- The stiff core of a grooming table's top. Rubber covers it and a metal trim closes its edge, so it is seen only from below.
- Datum: the centre of its underside, x lengthwise, front at −y.
- It lies on a steel frame 1,040 x 470 mm over the outside, with two straps at x = ±240. Each strap has 4.5 mm screw holes at y = 0 and ±170.
- The trim is 1.5 mm thick and 1,080 x 660 mm outside, with 23 mm corners. Its screws enter the long edges at x = ±131 and ±393, and the ends at y = ±130, 12 mm above the underside.
- Fittings hang below from screws at (−13, −255), (67, −255), and at x = 150 and 502 with y = −277 and −303.
- Load: a 120 kg dog, with half its weight on 200 mm of the front edge.
- Splashed water; low cost; 1,500 a year.

The front edge overhangs the frame by 93.5 mm. With 590 N on 200 mm of that edge, a 22 mm board bends to 590 x 93.5 / 16,100 mm³ = 3.4 MPa. MDF carries that comfortably and costs less than plywood. I take the moisture-resistant grade and seal it with varnish, because water will find the underside.

The board is routed to 1,077 x 657 mm with 21.5 mm corners, which leaves exactly the trim's thickness all round.

All screws are 4.2 x 16 mm and get 3 mm pilot holes, 17 mm deep, because MDF splits easily at its edges. Twelve holes enter from below, six for the straps and six for the fittings, and stop 5 mm short of the upper face. That face stays unbroken under the rubber. Twelve more enter the edges for the trim.

CAD program (FreeCAD, mm):

```python
"""Board."""

import FreeCAD as App
import Part
from FreeCAD import Vector

STRAP_X = 240
STRAP_PITCH = 170
TOP_L, TOP_W, TOP_R, BOARD_T, MAT_T, TRIM_T = 1080, 660, 23, 22, 2, 1.5
TRIM_PITCH = 262
TRIM_END_Y = 130
PILOT_D = 3
PILOT_DEPTH = 17
FITTINGS_Y = -310
SOCKET_X = 27
SOCKET_D = 44
SOCKET_SCREWS = 80
FOOT_HOLE = 16
RAIL_X = 326
RAIL_Y = -290
RAIL_L = 384
HANGER_SCREWS = 26
EDGE_H = BOARD_T + MAT_T
TRIM_XS = [TRIM_PITCH * (i - 1.5) for i in range(4)]
STRAP_SCREWS = [(x, y) for x in (-STRAP_X, STRAP_X) for y in (-STRAP_PITCH, 0, STRAP_PITCH)]
SOCKET_BACK = FITTINGS_Y - 5 + SOCKET_D
FITTING_SCREWS = ([(SOCKET_X + s * SOCKET_SCREWS / 2, SOCKET_BACK + FOOT_HOLE) for s in (-1, 1)]
                  + [(RAIL_X + e * (RAIL_L / 2 - FOOT_HOLE), RAIL_Y + s * HANGER_SCREWS / 2) for e in (-1, 1) for s in (-1, 1)])


def trim_screws(inset):
    """Screw places of one half of the trim, z pointing outward."""
    return ([(Vector(x, inset - TOP_W / 2, EDGE_H / 2), Vector(0, -1, 0)) for x in TRIM_XS]
            + [(Vector(s * (TOP_L / 2 - inset), -TRIM_END_Y, EDGE_H / 2), Vector(s, 0, 0)) for s in (-1, 1)])  # end screws


length, width = TOP_L - 2 * TRIM_T, TOP_W - 2 * TRIM_T
board = Part.makeBox(length, width, BOARD_T, Vector(-length / 2, -width / 2, 0))
board = board.makeFillet(TOP_R - TRIM_T, [e for e in board.Edges if e.BoundBox.ZLength > BOARD_T / 2])

pilots = [Part.makeCylinder(PILOT_D / 2, PILOT_DEPTH, Vector(x, y, 0)) for x, y in STRAP_SCREWS + FITTING_SCREWS]

for place, z in trim_screws(TRIM_T):
    pilot = Part.makeCylinder(PILOT_D / 2, PILOT_DEPTH, place, z * -1)
    pilots += [pilot, pilot.rotated(Vector(0, 0, 0), Vector(0, 0, 1), 180)]

result = board.cut(pilots)
Part.show(result)
```
